One of two facing arcs that wedge a pair of vacuum flanges together. Origin on the pipe's axis, midway between the flanges; z along the pipe, part on the +y side.
- Rims 40 mm across, 9.9 mm over both when sealed, 11.0 mm before; backs tapered 15°; hubs 28.8 mm.
- Come within 3.5 mm of the seat before squeezing starts.
- 4 mm pins along z at (-29, 7.75) and (31.5, 7.75), gripping 16.4 mm.
- First pin: link 2 mm thick, end radius 5.25 mm. Second: bolt eye 9.5 mm across, 6.2 mm thick, M6 shank.
- The twin, turned over about x, admits the bolt sideways. An 11.5 mm washer bears at y = 13.25 and must not slip off.
- Stay 1 mm off the twin.
- Pulls: bolt 1.67 kN, link 1.81 kN.
- At most 35 g; 120 °C.
- 200,000 a year; drilling is the only machining.

With drilling as the only machining, the groove and both slots have to be cast. I die-cast the part in A380, drawn toward the joint face. The groove widens that way and the slots have 2.5° of draft, so no slides are needed. Zinc would weigh about 2.5 times as much and break the 35 g limit.

The groove's walls follow the 15° backs. Toward the ends of the arc they flare, so the half comes within 3.3 mm of its seat before it meets the unsqueezed joint. The floor, at 21.2 mm radius, clears the rim by 1.2 mm. The joint face lies at y = 2.25, which leaves 4.5 mm to the twin.

The link's slot is 3.1 mm wide at its pin and ends at a blunt bridge that ties the lips together. The fork is 6.9 mm wide at its pin, close to the eye, and open at the tip. Two 1.2 mm pips on its back, about 10 mm apart, hold the washer.

CAD program (FreeCAD, mm):

```python
"""Half ring."""

import FreeCAD as App
import Part
from FreeCAD import Vector
import math
from math import atan2, cos, degrees, isclose, radians, sin, sqrt, tan

FLANGE_D = 40
FLANGE_TAPER = 15
FLANGE_RIM = 3
CENTRING_WEB = 3.9
SEAL_CORD = 5
RING_R = 26.75
BORE_R = 17
GROOVE_R = 21.2  # deep enough to take up a joint that is 0.4 thin
WIDTH = 16.5
JOINT_Y = 2.25  # the lugs stand twice this apart when the seal is tight
EAR_R = 5.5
PIN_Y = JOINT_Y + EAR_R
BACK_Y = PIN_Y + EAR_R
HINGE_X = -29
FORK_X = 31.5
TIP_X = 37.5
TIP_R = 1.8
EAR_SLOPE = 15
EAR_BLEND, LUG_BLEND = 5, 2.5
EDGE_R, FLOOR_R, LIP_R, MOUTH_R = 1, 0.6, 0.7, 0.5
LEAD_IN = 3.3  # the groove's flared ends let the flanges come this near to their seat before the seal is squeezed
DRAFT = 1  # on the sides and the fork's tip
PIN_HOLE = 4.1
HINGE_SLOT_W = 3.6  # it runs out through the back of the ear
BRIDGE_X, BRIDGE_Y, BRIDGE_SLOPE, BRIDGE_R = -22.3, 8.7, 15, 1.5  # a blunt bridge at the slot's end ties the lips together
FORK_SLOT_W, FORK_SLOT_X = 7.4, 25.2
SLOT_R, SLOT_DRAFT = 1, 2.5
PIP_X, PIP_Z = 35.8, 6
PIP_D, PIP_H, PIP_R, PIP_DRAFT = 2.9, 1.2, 0.6, 14
EJECTOR_D, EJECTOR_DEPTH, EJECTOR_X, EJECTOR_Z = 3.6, 0.15, 26.5, 5.9

X, Y, Z = Vector(1, 0, 0), Vector(0, 1, 0), Vector(0, 0, 1)


def outline():
    """The half ring seen along the flange's axis, square at the joint face."""
    slope = radians(EAR_SLOPE)
    along, normal = Vector(cos(slope), sin(slope), 0), Vector(-sin(slope), cos(slope), 0)
    ear_centre = Vector(HINGE_X, PIN_Y, 0)
    rise = ear_centre.dot(normal) + EAR_R + EAR_BLEND
    ear_root_centre = normal * rise - along * sqrt((RING_R + EAR_BLEND) ** 2 - rise ** 2)
    y = BACK_Y + LUG_BLEND
    lug_root_centre = Vector(sqrt((RING_R + LUG_BLEND) ** 2 - y ** 2), y, 0)
    y = BACK_Y - TIP_R
    tip_centre = Vector(TIP_X - (y - JOINT_Y) * tan(radians(DRAFT)) - TIP_R / cos(radians(DRAFT)), y, 0)

    ring_start = degrees(atan2(lug_root_centre.y, lug_root_centre.x))
    ring_end = degrees(atan2(ear_root_centre.y, ear_root_centre.x))
    tip = Part.makeCircle(TIP_R, tip_centre, Z, DRAFT, 90)
    lug_root = Part.makeCircle(LUG_BLEND, lug_root_centre, Z, ring_start + 180, 270)
    ring = Part.makeCircle(RING_R, Vector(0, 0, 0), Z, ring_start, ring_end)
    ear_root = Part.makeCircle(EAR_BLEND, ear_root_centre, Z, EAR_SLOPE - 90, ring_end - 180)
    ear = Part.makeCircle(EAR_R, ear_centre, Z, 90 + EAR_SLOPE, 180)

    joint = Part.makePolygon([ear.Vertexes[1].Point, Vector(HINGE_X - EAR_R, JOINT_Y, 0),
                              Vector(TIP_X, JOINT_Y, 0), tip.Vertexes[0].Point])
    back = Part.makeLine(tip.Vertexes[1].Point, lug_root.Vertexes[1].Point)
    ear_back = Part.makeLine(ear_root.Vertexes[0].Point, ear.Vertexes[0].Point)
    return Part.Face(Part.Wire(joint.Edges + [tip, back, lug_root, ring, ear_root, ear_back, ear]))


def corners():
    """What rounds the ear and the fork's tip toward the joint face."""
    waste = []
    for x, radius, left in ((HINGE_X, EAR_R, HINGE_X - 2 * EAR_R), (TIP_X - TIP_R, TIP_R, TIP_X - TIP_R)):
        block = Part.makeBox(2 * radius, 2 * radius, 2 * WIDTH, Vector(left, JOINT_Y - radius, -WIDTH))
        waste.append(block.cut(Part.makeCylinder(radius, 2 * WIDTH, Vector(x, JOINT_Y + radius, -WIDTH))))
    return waste


def groove():
    """The bore between the lips, and the groove that wedges the KF25 flanges together."""
    # the flanges' backs when seated, and on their way in with the seal still round
    flanges = []
    for y, gap in ((0, CENTRING_WEB), (-LEAD_IN, SEAL_CORD)):
        side = [(y - r, gap / 2 + FLANGE_RIM + (FLANGE_D / 2 - r) * tan(radians(FLANGE_TAPER))) for r in (0, RING_R)]
        points = [Vector(0, r, z) for r, z in side] + [Vector(0, r, -z) for r, z in side[::-1]]
        profile = Part.Face(Part.makePolygon(points + points[:1]))
        flanges.append(profile.revolve(Vector(0, y, 0), Z, 360))
    room = flanges[0].fuse(flanges[1]).removeSplitter()
    room = room.common(Part.makeCylinder(GROOVE_R, 2 * WIDTH, Vector(0, 0, -WIDTH), Z, 180))
    room = room.fuse(Part.makeCylinder(BORE_R, 2 * WIDTH, Vector(0, 0, -WIDTH), Z, 180)).removeSplitter()
    for r, radius in ((GROOVE_R, FLOOR_R), (BORE_R, LIP_R)):
        walls = [f for f in room.Faces if isinstance(f.Surface, Part.Cylinder) and isclose(f.Surface.Radius, r)]
        rims = [e for f in walls for e in f.Edges
                if not isinstance(e.Curve, Part.Line) and abs(e.CenterOfMass.z) < WIDTH / 2]
        room = room.makeFillet(radius, rims)
    return room


def slots():
    """The slots for the link and the bolt, drafted from the joint face."""
    inset = (BORE_R - JOINT_Y) * tan(radians(SLOT_DRAFT))

    x, z = -BORE_R - RING_R, HINGE_SLOT_W / 2
    hinge = Part.makeWedge(x, JOINT_Y, -z, inset - z, x + inset,
                           -BORE_R, BORE_R, z, z - inset, -BORE_R - inset)
    points = [Vector(BRIDGE_X, BRIDGE_Y, -WIDTH),
              Vector(0, BRIDGE_Y - BRIDGE_X * tan(radians(BRIDGE_SLOPE)), -WIDTH),
              Vector(0, RING_R, -WIDTH),
              Vector(BRIDGE_X - (RING_R - BRIDGE_Y) * tan(radians(SLOT_DRAFT)), RING_R, -WIDTH)]
    bridge = Part.Face(Part.makePolygon(points + points[:1])).extrude(Z * (2 * WIDTH))
    nose = Vector(BRIDGE_X, BRIDGE_Y, 0)
    bridge = bridge.makeFillet(BRIDGE_R, [e for e in bridge.Edges if (e.CenterOfMass - nose).Length < 0.01])
    hinge = hinge.cut(bridge).removeSplitter()
    hinge = hinge.makeFillet(SLOT_R, [e for e in hinge.Edges
                                      if abs(e.CenterOfMass.z) > 1
                                      and e.CenterOfMass.y > JOINT_Y + 1
                                      and e.CenterOfMass.x > HINGE_X - 2 * EAR_R])

    sections = []
    for y, d in ((JOINT_Y, 0), (BORE_R, inset)):
        x, end, z, r = FORK_SLOT_X + d, FORK_SLOT_X + RING_R - d, FORK_SLOT_W / 2 - d, SLOT_R - d
        m = r * (1 - sqrt(0.5))
        low = Part.Arc(Vector(x + r, y, -z), Vector(x + m, y, m - z), Vector(x, y, r - z)).toShape()
        floor = Part.makeLine(Vector(x, y, r - z), Vector(x, y, z - r))
        high = Part.Arc(Vector(x, y, z - r), Vector(x + m, y, z - m), Vector(x + r, y, z)).toShape()
        rest = Part.makePolygon([Vector(x + r, y, z), Vector(end, y, z), Vector(end, y, -z), Vector(x + r, y, -z)])
        sections.append(Part.Wire([low, floor, high] + rest.Edges))
    fork = Part.makeLoft(sections, True, True)
    return [hinge, fork]


drilled = True

half = outline().translated(Vector(0, 0, -WIDTH)).extrude(Z * (2 * WIDTH))
z = WIDTH / 2
z2 = z - RING_R * tan(radians(DRAFT))
half = half.common(Part.makeWedge(-2 * RING_R, JOINT_Y, -z, -z2, -2 * RING_R,
                                  2 * RING_R, JOINT_Y + RING_R, z, z2, 2 * RING_R)).removeSplitter()
half = half.makeFillet(EDGE_R, [e for e in half.Edges
                                if abs(e.CenterOfMass.z) > 1 and e.CenterOfMass.y > JOINT_Y + 1])
half = half.cut(groove()).removeSplitter()
half = half.makeFillet(MOUTH_R, [e for e in half.Edges
                                 if e.CenterOfMass.y < JOINT_Y + 0.001 and abs(e.CenterOfMass.x) < GROOVE_R])
for waste in corners() + slots():
    half = half.cut(waste).removeSplitter()

# pips that keep the washer on the fork
length = TIP_R + PIP_H
for z in (-PIP_Z, PIP_Z):
    pip = Part.makeCone(PIP_D / 2, PIP_D / 2 - length * tan(radians(PIP_DRAFT)), length,
                        Vector(PIP_X, BACK_Y - TIP_R, z), Y)
    pip = pip.makeFillet(PIP_R, [e for e in pip.Edges if e.CenterOfMass.y > BACK_Y + PIP_H - 0.01])
    half = half.fuse(pip).removeSplitter()

# ejector marks
for x in (-EJECTOR_X, EJECTOR_X):
    for z in (-EJECTOR_Z, EJECTOR_Z):
        half = half.cut(Part.makeCylinder(EJECTOR_D / 2, EJECTOR_DEPTH, Vector(x, JOINT_Y, z), Y))

if drilled:
    for x in (HINGE_X, FORK_X):
        half = half.cut(Part.makeCylinder(PIN_HOLE / 2, 2 * WIDTH, Vector(x, PIN_Y, -WIDTH)))

result = half.removeSplitter()
Part.show(result)
```
